Fingertips of a robot's claws are smooth anodised aluminium and would let an object slip.

- Each fingertip has two flat lands, 15.5 mm long and 36 mm wide, on either side of a groove for bars.
- The lands of opposed fingertips are 6 mm apart when the jaws are shut, and the grip should then just close.
- The outer corners of a fingertip have 4 mm radius.
- Grip: up to 300 N over the two lands.
- It wears, and must be cheap to replace in a workshop.
- 480 a year.

Half of the 6 mm gap gives the thickness: at 3 mm, opposed pads just touch as the jaws shut, and thin things can be held too.

Natural rubber grips well and resists tearing. At 300 N over two pads, the pressure is 300 / (2 x 14.5 x 35) = 0.3 MPa, which it bears easily.

The pad is 14.5 x 35 mm, half a millimetre inside its land on every side, so that no edge hangs over the groove or the fingertip's end to be peeled off. Its 3.5 mm corners follow the fingertip's own. The shape is symmetrical, so one pad fits both lands and can't be put on the wrong way round.

It is laser-cut from sheet and glued on. A worn one is scraped off and replaced.

CAD program (CadQuery, mm):

```python
"""Finger pad."""

import cadquery as cq

FINGER_NOSE = 14
TIP_U = (8, 61)
TIP_H = 36
PAD_T = 3
VEE_W = 16

VEE_U = (FINGER_NOSE + TIP_U[1]) / 2
PAD_L = TIP_U[1] - VEE_U - VEE_W / 2 - 1

pad = (
    cq.Workplane("XY")
    .rect(PAD_L, TIP_H - 1)
    .extrude(PAD_T)
    .edges("|Z")
    .fillet(3.5)
)

result = pad
```
